This tank feeds the petrol engine of a survey drone for 5.5 hours. Heights are from the hull's side seam, y is aft of the wing's leading edge.

- Hold 7 litres of petrol, vented, at up to 4 g in flight, 5 g forward as the parachute opens and 8 g downward at the landing under it.
- Lie between bulkheads at y -44 and 342, with at least 5 mm of sponge at each end.
- Stay 10 mm inside the hull's skin, which is 1.5 mm thick, 264 mm wide outside and 76 mm deep below the seam, with a 66 mm flat between quarter ellipses. Above the seam it is 73 mm high, with a 110 mm flat between quarter ellipses.
- Stay below z 37, where a 33 mm wing tube crosses at y 100.
- Rest in three frames at y 4, 167 and 285, which are cut to suit it.
- Have its neck under a hatch that opens from y 15 to 165. An expanding stopper of 22 mm closes it, and a 14 mm fuel pickup must pass.
- No opening below the fuel's level.
- 30 a year; the tank is never taken out.

Seven litres in this space means following the hull. The underside therefore repeats its ellipses 12 mm further in, and the sides rise straight to a flat top at z 33, 4 mm under the wing tube. From y -37 to 335 the inside holds just over 7 litres.

Above the seam the hull leans in while the tank's sides stay straight. The top corners therefore have a radius of 28 mm, which keeps them 10.1 mm from the skin; with 20 mm they would come within 8.3 mm, not 10. That still leaves 7.01 litres, and the three frames follow this outline.

HDPE stands petrol. Rotational moulding makes the hollow body in one piece with a cheap tool, where a blow mould would not pay at 30 a year. The powder has to flow into every corner, so the top edges have 28 mm radii and the end edges 10 mm.

The wall is 2.5 mm. At 4 g the fuel's head is 750 x 39 x 0.092 = 2.7 kPa, which bends the flat ends with only about 2 MPa. The landing's 8 g doubles that. The parachute's 5 g is the worst for the front end, since the fuel then bears on it with the tank's whole length: 750 x 49 x 0.367 = 13.5 kPa, or about 9 MPa. The flat top has it harder: midway between the frames at y 4 and 167 it bears 750 x 49 x 0.245 = 9 kPa, over a clear span of 159 mm, or about 15 MPa. It may then rise the 4 mm to the wing tube, which stops it. Both stay below HDPE's yield of some 20 MPa, the top by only a quarter.

The neck stands at y 50, ahead of the wing tube. It is 36 mm across and 14 mm high, and its 22 mm mouth is cut after moulding.

The part in CadQuery (millimetres):

```python
"""Fuel tank."""

import cadquery as cq

HULL = (132, -76)  # half width, bottom
FLAT = 0.25  # share of the width that is flat below
TANK_Y, TANK_INSET, TANK_TOP, TANK_CORNER, TANK_EDGE, TANK_WALL = (-37, 335), 12, 33, 28, 10, 2.5
FILLER_Y = 50
NECK_D = 36
NECK_H = 14
BUNG_D = 22


def tank_outline(y, inset=0.0):
    """The tank's section at y: a flat between two quarter ellipses below, rounded corners on top."""
    half, bottom = HULL
    flat, wide, low = FLAT * half, half - TANK_INSET - inset, bottom + TANK_INSET + inset
    top, corner = TANK_TOP - inset, TANK_CORNER - inset
    return (
        cq.Workplane("XZ", origin=(0, y, 0))
        .moveTo(-wide, 0)
        .ellipseArc(wide - flat, -low, 180, 270)
        .lineTo(flat, low)
        .ellipseArc(wide - flat, -low, 270, 360)
        .lineTo(wide, top - corner)
        .tangentArcPoint((-corner, corner))
        .lineTo(corner - wide, top)
        .tangentArcPoint((-corner, -corner))
        .close()
    )


def tank_body(inset=0.0):
    neck = (
        cq.Workplane("XY", origin=(0, FILLER_Y, 0))
        .circle(NECK_D / 2 - inset)
        .extrude(TANK_TOP + NECK_H - inset)
    )
    return (
        tank_outline(TANK_Y[0] + inset, inset)
        .extrude(TANK_Y[0] - TANK_Y[1] + 2 * inset)
        .faces("<Y or >Y").edges().fillet(TANK_EDGE - inset)
        .union(neck)
        .faces(">Z").edges().fillet(6 - inset)
        .edges("%CIRCLE")
        .edges(cq.selectors.NearestToPointSelector((0, FILLER_Y, TANK_TOP - inset)))
        .fillet(3 + inset)
    )


bung = (
    cq.Workplane("XY", origin=(0, FILLER_Y, TANK_TOP + NECK_H))
    .circle(BUNG_D / 2)
    .extrude(6, both=True)
)

result = tank_body().cut(tank_body(TANK_WALL)).cut(bung)
```
